- Purpose: sets the spacing of 22 magnets round a motor's rotor while they are glued on, and stays in place afterwards.
- Position: one in each end of the magnet ring; 1,200 a year.
- Datum: rotor axis, a magnet centred on x.
- Rotor: each end has a round seat of 69 mm diameter, 0.5 mm deep and open outward. The magnets' flat feet lie at radius 36.5.
- Magnets: 9.8 mm wide, evenly spaced, pushed on from the side. They run the full length of the rotor, past the seat. Neighbours have opposite poles.
- Stator: bore radius 40 mm. Nothing may come near it.
- Rotor temperature up to 95 °C, 344 rpm.

Opposite poles pull neighbouring magnets together before the glue sets, so each needs a stop on both sides. The stops must not be magnetic, or they would short the flux between poles; hence stainless 304.

- A flat ring with 22 outward teeth does this at the rotor's ends only. Ribs milled along the steel rotor would shunt flux over its full length.
- The openings are 9.95 mm wide, so a magnet can shift 0.075 mm either way. They are open outward, because the magnets come from the side.
- The teeth are about 0.5 mm wide at the magnets' feet and 1 mm at their ends, which is all the space there is. Laser cutting makes them without side force.
- The bore of 69.15 mm centres the ring on its seat. At 0.46 mm thick it lies just below the rotor's end.
- The outside is 76.6 mm, 1.7 mm clear of the stator.

The part in build123d (millimetres):

```python
"""Magnet comb."""

from build123d import *

STATOR_BORE = 80
POLES, AIR_GAP = 22, 0.5
MAGNET_W = 9.8
MAGNET_T = 3
MAGNET_R = STATOR_BORE / 2 - AIR_GAP - MAGNET_T
COMB_D = 76.6
COMB_SEAT_D = 69
COMB_T = 0.46
COMB_PLAY = 0.15


def magnet_comb_outline():
    """A tooth between each two magnets; a notch lies on +x."""
    with BuildSketch() as outline:
        Circle(COMB_D / 2)
        Circle((COMB_SEAT_D + COMB_PLAY) / 2, mode=Mode.SUBTRACT)
        with PolarLocations(MAGNET_R - COMB_PLAY, POLES):
            Rectangle(MAGNET_T, MAGNET_W + COMB_PLAY, align=(Align.MIN, Align.CENTER), mode=Mode.SUBTRACT)
    return outline.sketch


with BuildPart() as comb:
    extrude(magnet_comb_outline(), COMB_T)

result = comb.part
```
